Design the rear end shield of a fan-cooled motor. It centres the rear bearing but must let it slide as the shaft grows with heat, and it carries the fan's cowl.

Take the joint with the frame as zero, outward positive, angles from horizontal.

- Register in the frame: 128 mm H6, 5 deep. Three M5 bolts, radius 71.5, at 30, 150 and 270 degrees
- Bearing: 52 mm diameter, from -3 to 12; behind it a wave washer, 2.4 high when it pushes with 100 N
- Seal: 25 x 40 x 7, from outside
- Coil head: radius 42 to 56, out to 8
- Turning rotor: ends at -7
- Fan: begins at 27
- Cowl: sheet of 77.3 mm inside radius, from 1 outward, held by three radial M4 screws at 90, 210 and 330 degrees, 8 out

The bearing load is about 200 N. Air gap 0.3 mm; 50,000 a year; IP55.

Nothing locks this bearing, so its seat is a plain 52 mm bore. It runs from -4 to a floor at 14.4 mm, which leaves exactly the 2.4 mm in which the wave washer gives its 100 N. The bearing can follow the shaft, and the washer keeps it pushed forward.

Grey iron, sand cast, gives a stiff bowl with cowl lugs in one piece. The spigot, 128.015 mm by 4 mm, is turned in the same chucking as the seat, because any offset between them comes straight off the 0.3 mm air gap.

The plate is 4.5 mm thick and smooth, as the cowl hides it. Its inner face lies at 13 mm, 5 mm clear of the coil head. The hub ends at 24 mm, 3 mm before the fan.

Three lugs, which reach out to 14 mm, are turned to the cowl's radius less 0.02 mm and tapped M4. Their outer corners are bevelled, so that the sheet springs on.

The part in CadQuery (millimetres):

```python
"""Fan shield."""

import cadquery as cq
import math

STOCK = 2.5  # on the machined faces of castings
DRAFT = 2
PITCH = {4: 0.7, 5: 0.8, 8: 1.25}
FRAME_REAR = 181
COLLAR_R = 68.5
RIB_R = 76.5
EAR_ANGLES = (30, 150, 270)
BOLT_R = 71.5
BOLT_HOLE = 5.5
REGISTER_D = 128
BEARING_D = 52
BEARING_W = 15
REAR_BEARING = 178
WAVE_H = 2.4
SEAL_D = 40
SEAL_SUNK = 1
SEAL_LEAD = 20
SPIGOT_L, SPIGOT_TIGHT, BOWL_R, BOSS_R = 4, 0.015, 59.5, 31.5  # the spigot is k6
RIM_L, SKIRT_R, HUB_R, EAR_L, EAR_W = 3, 66, 25.5, 11.5, 17
REAR_FACE = 17.5
REAR_HUB = 24
LUG_ANGLES = (90, 210, 330)
COWL_LUG_W = 13
COWL_LUG_L = 14
REAR_FLOOR = REAR_BEARING + BEARING_W + WAVE_H - FRAME_REAR
REAR_BOSS = REAR_BEARING - FRAME_REAR - 1
SHIELD_WALL = 4.5
EDGE_BREAK, JOINT_R, HUB_FACE_R = 0.5, COLLAR_R - 0.3, HUB_R - 0.3  # joint face and hub face end in a chamfer
COWL_R = 77.3
COWL_SCREW_X = 189
COWL_SEAT_R = COWL_R - 0.02
SCREW_D = 4
SCREW_THREAD = 7.5


def slope(degrees):
    return math.tan(math.radians(degrees))


def outline(*points):
    """A closed wire through (u, v) points; a third number rounds that corner."""
    wire = cq.Wire.makePolygon([cq.Vector(*p[:2]) for p in points], close=True)
    for u, v, r in (p for p in points if len(p) == 3):
        corner = min(wire.Vertices(), key=lambda vertex: (vertex.Center() - cq.Vector(u, v)).Length)
        wire = wire.fillet2D(r, [corner])
    return cq.Workplane("XY").add(wire).toPending()


def turned(*points):
    """An (r, z) outline revolved about z."""
    return outline(*points).revolve(360, (0, 0, 0), (0, 1, 0)).rotate((0, 0, 0), (1, 0, 0), 90)


def tap_drill_depth(d, thread):
    return thread + 2 * PITCH[d]


def tapped(d, thread):
    """A blind tapped hole down from z = 0."""
    r, core, depth = d / 2, round(d - PITCH[d], 1) / 2, tap_drill_depth(d, thread)
    return turned((0, 1), (r, 1), (r, -thread), (core, -thread), (core, -depth), (0, -depth - core * slope(20)))


def lugs(angles, outer, width, low, high):
    """Drafted lugs that stand out from a shield's skirt."""
    lug = (
        outline((BOWL_R + 1, -width / 2 - 1.5), (outer, -width / 2, 2), (outer, width / 2, 2), (BOWL_R + 1, width / 2 + 1.5))
        .extrude(high - low, taper=DRAFT)
        .translate((0, 0, low))
    )
    body = lug.rotate((0, 0, 0), (0, 0, 1), angles[0])
    for angle in angles[1:]:
        body = body.union(lug.rotate((0, 0, 0), (0, 0, 1), angle))
    return body


def shield_bowl(face, inner, hub, floor, mouth, outside):
    """A shield as cast: spigot, rim, skirt, plate from inner to face, bearing boss and three ears."""
    boss_end, seat, eye = mouth - STOCK, BEARING_D / 2 - STOCK, SEAL_D / 2 - STOCK
    bowl = turned((eye, floor - STOCK), (seat - 0.6, floor - STOCK), (seat, boss_end), (BOSS_R, boss_end), (BOSS_R + 0.8, inner, 3),
                  (BOWL_R - 0.7, inner, 3), (BOWL_R, -SPIGOT_L - STOCK), (REGISTER_D / 2 + STOCK - 0.2, -SPIGOT_L - STOCK),
                  (REGISTER_D / 2 + STOCK, -STOCK), (COLLAR_R + 0.2, -STOCK), (COLLAR_R, RIM_L, 1), (SKIRT_R, RIM_L + 1, 1.5),
                  (SKIRT_R - 1.5, face, 2.5), *outside, (HUB_R, hub + STOCK), (eye - 0.5, hub + STOCK))
    return bowl.union(lugs(EAR_ANGLES, RIB_R + 0.5, EAR_W + 1, -STOCK, EAR_L))


def shield_bore(hub, floor, mouth):
    """The bored outline, from the bearing's end to the seal's."""
    r = BEARING_D / 2
    return [(r + 0.5, mouth), (r, mouth + 0.5), (r, floor), (r - 3, floor), (r - 3, floor + 1), (SEAL_D / 2, floor + 1), (SEAL_D / 2, hub)]


def seal_lead(hub):
    """The lead-in for the shaft seal."""
    return [(SEAL_D / 2, hub - SEAL_SUNK), (SEAL_D / 2 + SEAL_SUNK * slope(SEAL_LEAD), hub)]


def hub_break(hub):
    """The chamfer round the hub, drawn on past the cast skin."""
    return [(HUB_FACE_R, hub), (HUB_FACE_R + 2 * EDGE_BREAK, hub - 2 * EDGE_BREAK)]


SPIGOT_R = (REGISTER_D + SPIGOT_TIGHT) / 2
SPIGOT = [(SPIGOT_R - 0.5, -SPIGOT_L), (SPIGOT_R, 0.5 - SPIGOT_L), (SPIGOT_R, 0)]
RIM_BREAK = [(JOINT_R, 0), (JOINT_R + EDGE_BREAK, EDGE_BREAK)]  # the cut runs on level across the ears


def machined_shield(casting, hub, floor, mouth):
    swarf = turned((0, -20), (COWL_R + 9, -20), (COWL_R + 9, EDGE_BREAK), *RIM_BREAK[::-1], *SPIGOT[::-1], (BOSS_R + 3, -SPIGOT_L), (BOSS_R + 2, mouth),
                   *shield_bore(hub, floor, mouth)[:-1], *seal_lead(hub), *hub_break(hub), (HUB_R + 1, hub + 5), (0, hub + 5))
    bolts = cq.Workplane("XY").polarArray(BOLT_R, EAR_ANGLES[0], 360, 3).circle(BOLT_HOLE / 2).extrude(2 * hub)
    return casting.cut(swarf).cut(bolts)


def fan_shield_casting():
    """Lies under the cowl"""
    boss = [(BOSS_R + 1.5, REAR_FACE, 1.5), (BOSS_R, REAR_FLOOR + 5, 1.5), (HUB_R + 0.3, REAR_FLOOR + 5)]
    casting = shield_bowl(REAR_FACE, REAR_FACE - SHIELD_WALL, REAR_HUB, REAR_FLOOR, REAR_BOSS, boss)
    return casting.union(lugs(LUG_ANGLES, COWL_R + STOCK, COWL_LUG_W + 1, -STOCK, COWL_LUG_L))


LUG_LEAD = [(COWL_SEAT_R + 1, COWL_LUG_L - 2), (COWL_SEAT_R - 2, COWL_LUG_L + 1)]  # the cowl springs on over this

shield = (
    machined_shield(fan_shield_casting(), REAR_HUB, REAR_FLOOR, REAR_BOSS)
    .intersect(cq.Workplane("XY").circle(COWL_SEAT_R).extrude(2 * REAR_HUB, both=True))
    .cut(turned(*LUG_LEAD, (COWL_SEAT_R + 1, COWL_LUG_L + 1)))
)
screw = (
    tapped(SCREW_D, SCREW_THREAD)
    .rotate((0, 0, 0), (0, 1, 0), 90)
    .translate((COWL_R, 0, COWL_SCREW_X - FRAME_REAR))
)
for angle in LUG_ANGLES:
    shield = shield.cut(screw.rotate((0, 0, 0), (0, 0, 1), angle))

result = shield
```
